- Carries the four hinges of two stacked doors on a desiccator cabinet, outside its left wall.
- Datum: the front frame's sealing face (depth), the wall's outer face (width), the shell's bottom edge (height).
- Wall: 6 mm PVC, 457 mm high. The 6 mm PVC frame stands out 10 mm past it.
- Hinge leaves seat 12.8 mm out from the wall, over 0.1 mm grounding foil, and end at depth 28.
- Their M3 screws reach 9 mm past the foil, at depth 17 and heights 36.5, 60.5, 167.5, 191.5, 265.5, 289.5, 396.5 and 420.5.
- Worst load: 30 N on one open door's latch, 457 mm from its pins. Each of its two hinges takes 30 x 457 / 2 = 6,855 N mm, and the door's stop presses on the leaf at depth 25.
- The wall is free back to depth 53.
- No screw may open a leak into the chamber.
- Wiped with alcohol; 1,000 a year.

A 6 mm wall is too thin to hold hinge screws without piercing the chamber, so this post gives them their own material outside it. It is a plain PVC bar, 12.7 x 22 x 457 mm, sawn to length, polished and cemented to the wall and behind the frame's lip.

- **Width, 12.7 mm:** it sets the leaves' seat, and the screws end 3.7 mm short of the wall.
- **Depth, 22 mm:** the post runs from the frame's back to depth 28, so the door's stop at 25 lands over solid material.
- **Full height:** one door's push puts 13,710 N mm on the cemented face. Spread over 457 x 22² / 6 mm³, that averages 0.37 MPa. A separate 38 mm block under each hinge would see 2.2 MPa.

The eight M3 holes are tapped in a jig, on the bar's centre line. A leaf prises about its rear edge, 11 mm behind the screws: 6,855 / 11 = 623 N, or 312 N a screw. Over 9 mm of thread that is about 3.7 MPa in shear.

CAD program (FreeCAD, mm):

```python
"""Hinge post.

x = 0 and y = 0 are the middle of the bar, 6.35 out from the wall and at depth 17.
-x points away from the wall, +y to the rear; z = 0 is the shell's bottom edge.
"""

import FreeCAD as App
import Part
from FreeCAD import Vector

SIZE = 457
T = 6
HALF = SIZE / 2
FOOT_H = 3
BOTTOM = FOOT_H
MID = FOOT_H + HALF
HINGE_POST_W = 12.7
HINGE_POST_D = 22
DOOR_Z = (MID + 114.5, MID - 114.5)
HINGE_Z = 65.5
LEAF_SCREW_Z = 12
PIN_Y = 3
POST_LEAF_SCREW = 14
HINGE_SCREWS = [h + s for h in (HINGE_Z, -HINGE_Z) for s in (LEAF_SCREW_Z, -LEAF_SCREW_Z)]
POST_HINGE_HOLES = [(PIN_Y + POST_LEAF_SCREW, z + dz) for z in DOOR_Z for dz in HINGE_SCREWS]

post = Part.makeBox(HINGE_POST_W, HINGE_POST_D, SIZE, Vector(-HINGE_POST_W / 2, -HINGE_POST_D / 2, 0))
holes = [
    Part.makeCylinder(
        3 / 2,
        2 * HINGE_POST_W,
        Vector(-HINGE_POST_W, y - T - HINGE_POST_D / 2, z - BOTTOM),
        Vector(1, 0, 0),
    )
    for y, z in POST_HINGE_HOLES
]

result = post.cut(holes)
Part.show(result)
```
